Each driven wheel of a sand-bed rover has a gearmotor and a separate bearing nose. This part joins the two and is itself clamped to the leg.

Distances run from the gearhead's mounting face:
- The gearmotor is 42 mm across. It has a 28 mm pilot, and four M4 threads on a 35 mm circle. A seam lies 70 mm behind the face.
- The nose is 44 mm across. Its bearing must lie 9.5 mm in front of the face, and four M3 screws on a 38 mm circle hold it.
- The leg's clamp has a 48 mm bore, 30 mm long. It is centred 31 mm behind the face on some legs and 63.5 mm on others, and an M4 set screw locates the part there.
- The wheel pushes with 130 N, 50 mm in front of the face; torque peaks at 12 N m.
- Sand must not reach the seam.
- Twelve a year.

One turned 6061 sleeve serves both clamp positions. The rear clamp ends 78.5 mm behind the gearhead's face, so the sleeve does too. It is 47.97 mm outside and 42.6 mm inside, a wall of 2.7 mm. The wheel's load bends it at only 3 MPa (12,800 / 4,100), so motor and clamp set the wall.

A 9.5 mm web carries the gearhead's pilot. Its four M4 screws go in from the front, and their heads lie in pockets 4.5 mm deep, so the bearing can sit flat over them. Between them are four M3 threads for the nose, which is centred in a recess 3 mm deep. Recess and pilot are cut in one chucking, so the axle lines up with the gearhead.

Near the tail, behind the motor's seam, a groove takes a 1.5 mm O-ring and squeezes it by 23%. Two shallow dimples mark the two clamp positions.

CAD program (CadQuery, mm):

```python
"""Drive housing. z = 0 is the wheel's middle, 50 mm in front of the gearhead's mounting face, and z points toward the wheel."""

import cadquery as cq

lead_in, small_lead_in = 0.5, 0.3
bogie_y = 254.5
leg_y = 287
wheel_y = 368
lip_z = -37.5
web_z = -40.5
gear_z = -50
tail_z = -128.5
gear_d = 42
gear_pilot = 28
gear_circle = 17.5
housing_d, nose_d, motor_room = 48, 44, gear_d + 0.6
groove_d, groove_z0, groove_z1 = 44.3, tail_z + 3, tail_z + 5
head_pocket_w, head_z, nose_circle = 8, web_z - 4.5, 19  # the gearhead's screws lie in pockets of the web, under the inner bearing
gear_screw_d, nose_screw_d = 4.5, 3
dimple_d, dimple_depth = 4.2, 1

outer_r = (housing_d - 0.03) / 2
pilot_r = (gear_pilot + 0.02) / 2

# The turned piece; outer edges are chamfered
housing = (
    cq.Workplane("XZ")
    .polyline([
        (outer_r, tail_z),
        (outer_r, lip_z),
        (nose_d / 2, lip_z),
        (nose_d / 2, web_z),
        (pilot_r, web_z),
        (pilot_r, gear_z),
        (motor_room / 2, gear_z),
        (motor_room / 2, tail_z),
    ])
    .close()
    .revolve(360, (0, 0, 0), (0, 1, 0))
    .faces("<Z").edges().chamfer(lead_in)
    .faces(">Z").edges().chamfer(small_lead_in)
    .edges("%CIRCLE").edges(cq.selectors.RadiusNthSelector(0)).chamfer(lead_in)
)

# A square groove round z
groove = (
    cq.Workplane("XY", origin=(0, 0, groove_z0))
    .circle(groove_d / 2)
    .circle(gear_d / 2)
    .extrude(groove_z1 - groove_z0)
)

# For the heads of the gearhead's screws; they are open to the bore.
head_pockets = (
    cq.Workplane("XY", origin=(0, 0, head_z))
    .polarArray(gear_circle - head_pocket_w / 2, 45, 360, 4)
    .slot2D(2 * head_pocket_w, head_pocket_w)
    .extrude(web_z - head_z)
)

gear_screws = (
    cq.Workplane("XY", origin=(0, 0, gear_z))
    .polarArray(gear_circle, 45, 360, 4)
    .circle(gear_screw_d / 2)
    .extrude(head_z - gear_z)
)
nose_screws = (
    cq.Workplane("XY", origin=(0, 0, gear_z))
    .polarArray(nose_circle, 0, 360, 4)
    .circle(nose_screw_d / 2)
    .extrude(web_z - gear_z)
)

# the clamp's set screw only locates in one: at bogie_y where the clamp sits at the rear, at leg_y where it sits at the front
dimples = (
    cq.Workplane("XZ", origin=(0, housing_d / 2, 0))
    .pushPoints([(0, y - wheel_y) for y in (bogie_y, leg_y)])
    .circle(dimple_d / 2)
    .extrude(dimple_depth)
)

result = (
    housing
    .cut(groove)
    .cut(head_pockets)
    .cut(gear_screws)
    .cut(nose_screws)
    .cut(dimples)
)
```
